Please design the body of a small double-acting air cylinder, 6 bar, 100 a year. Datum: the flat head face that bolts up under a deck.

Above the datum is a 20 H7 pilot hole, 4.8 deep. Two M5 screws enter 8 mm at (±12.75, −12.75). The pocket around the body is 40 wide, from y = +20 to −23.5, corners R11, and 49.5 deep. M5 fittings with 3.5 mm of thread screw in from −y, at 15 and 36 below the datum.

Inside runs a 32 mm piston, 9.5 long, with 15 mm stroke and a 1 mm rubber stop at each end. Its seal lies 2.5 to 5.1 behind its front face. The 10 mm rod leaves through the head in a flanged bush (ISO 3547, 10 × 12 × 12, R1 bend under the flange) and a U-cup, 10 × 14 × 2.8. The bush can see about 5 kN sideways, when one finger alone takes the whole pull and the rod is out. The rear cover has a 5.5 mm spigot and a 33.8 × 1.5 flange, held by a DIN 472 ring, 34 × 1.5.

The rod's bush and the piston's bore share the side load, so they must be coaxial. I make head and barrel in one piece and cut the bore, gland and bush seat in one chucking. Square 6061-T6 bar, milled outside, avoids an extrusion die for 100 pieces. Hard anodising gives the bore a wearing skin.

The length adds up from a 12 mm head, a 26.5 mm chamber (9.5 + 15 + 2 × 1), 5.5 mm of cover spigot and a 5 mm seat: 49 mm. The body is 39 wide, so the wall is 3.5 mm; on the port side it is 7 mm, for ports 6 mm deep. The 2 mm air passages are shifted 1 mm toward the ends, which keeps the front one clear of the piston seal.

A 3.5 mm boss enters the pilot and lengthens the bush seat. The seat's 1.2 mm chamfer clears the bend under the bush's flange. The M5 holes stop at 10.5 mm, 1.5 mm short of the chamber. A lead-in at the bore's mouth protects the seals.

The model, in CadQuery:

```python
"""Cylinder barrel. z = 0 is the open end. The head is one with the barrel, so that bore, seal gland and bush seat run true to each other."""

import cadquery as cq

BREAK = 0.3
LEAD_IN = 0.5
SEAL_LEAD = (0.5, 1.5)
M5_D = 5
M5_CORE = 4.2
POCKET_TOP = 52
PILOT_D = 20
BORE = 32
BARREL_W, BARREL_R, BARREL_L, HEAD_T = 39, 10.5, 49, 12
BOSS_H, PILOT_PLAY = 3.5, 0.03
BOLT_SQUARE = 25.5
BOLT_THREAD, BOLT_DEPTH = 9.2, 10.5
PORT_Z = (16, 37)
PORT_FACE, PORT_THREAD, PORT_DEPTH, PASSAGE_D, PASSAGE_SHIFT = 23, 4.5, 6, 2, 1
BUSH_D = 12
BUSH_SEAT_CHAMFER = 1.2
GLAND_D = 14
GLAND_W = 3.15
GLAND_LIP = 1
SEAT_D, SEAT_DEPTH = 34, 5
CLIP_GROOVE_D = 35.7
CLIP_GROOVE_W = 1.6
COVER_FLANGE = 1.5
BARREL_Z = POCKET_TOP - BARREL_L
DECK_BOLTS = [(side * BOLT_SQUARE / 2, -BOLT_SQUARE / 2) for side in (-1, 1)]
PASSAGE_Z = (PORT_Z[0] - PASSAGE_SHIFT, PORT_Z[1] + PASSAGE_SHIFT)


def turned(points):
    """A half section (radius, height), revolved about Z."""
    return cq.Workplane("XZ").polyline(points).close().revolve(360, (0, 0, 0), (0, 1, 0))


def barrel_block():
    """The cylinder's outer block; the wall toward -Y is thick enough for the ports."""
    return (
        cq.Workplane("XY")
        .center(0, (BARREL_W / 2 - PORT_FACE) / 2)
        .rect(BARREL_W, BARREL_W / 2 + PORT_FACE)
        .extrude(BARREL_L)
        .edges("|Z")
        .fillet(BARREL_R)
    )


seat, bush, boss = SEAT_D / 2, BUSH_D / 2, (PILOT_D - PILOT_PLAY) / 2
groove, head, top = SEAT_DEPTH - COVER_FLANGE, BARREL_L - HEAD_T, BARREL_L + BOSS_H
gland = head + GLAND_LIP

pilot = cq.Workplane("XY").circle(boss).extrude(top).faces(">Z").edges().chamfer(LEAD_IN)
bore = turned([
    (0, 0), (seat + BREAK, 0), (seat, BREAK), (seat, groove - CLIP_GROOVE_W),
    (CLIP_GROOVE_D / 2, groove - CLIP_GROOVE_W), (CLIP_GROOVE_D / 2, groove), (seat, groove),
    (seat, SEAT_DEPTH), (BORE / 2 + SEAL_LEAD[0], SEAT_DEPTH), (BORE / 2, SEAT_DEPTH + SEAL_LEAD[1]), (BORE / 2, head),
    (bush, head), (bush, gland), (GLAND_D / 2, gland), (GLAND_D / 2, gland + GLAND_W), (bush, gland + GLAND_W),
    (bush, top - BUSH_SEAT_CHAMFER), (bush + BUSH_SEAT_CHAMFER, top), (0, top),
])
bolts = (
    cq.Workplane("XY", origin=(0, 0, BARREL_L))
    .pushPoints(DECK_BOLTS).circle(M5_D / 2).extrude(-BOLT_THREAD)
    .pushPoints(DECK_BOLTS).circle(M5_CORE / 2).extrude(-BOLT_DEPTH)
)
# M5 ports; the passages lie toward the ends, clear of the piston seal
port_points = [(0, z - BARREL_Z) for z in PORT_Z]
passage_points = [(0, z - BARREL_Z) for z in PASSAGE_Z]
ports = (
    cq.Workplane("XZ", origin=(0, -PORT_FACE, 0))
    .pushPoints(port_points).circle(M5_D / 2).extrude(-PORT_THREAD)
    .pushPoints(port_points).circle(M5_CORE / 2).extrude(-PORT_DEPTH)
)
passages = (
    cq.Workplane("XZ", origin=(0, -PORT_FACE, 0))
    .pushPoints(passage_points).circle(PASSAGE_D / 2).extrude(-PORT_FACE)
)

result = barrel_block().union(pilot).cut(bore).cut(bolts).cut(ports).cut(passages)
```
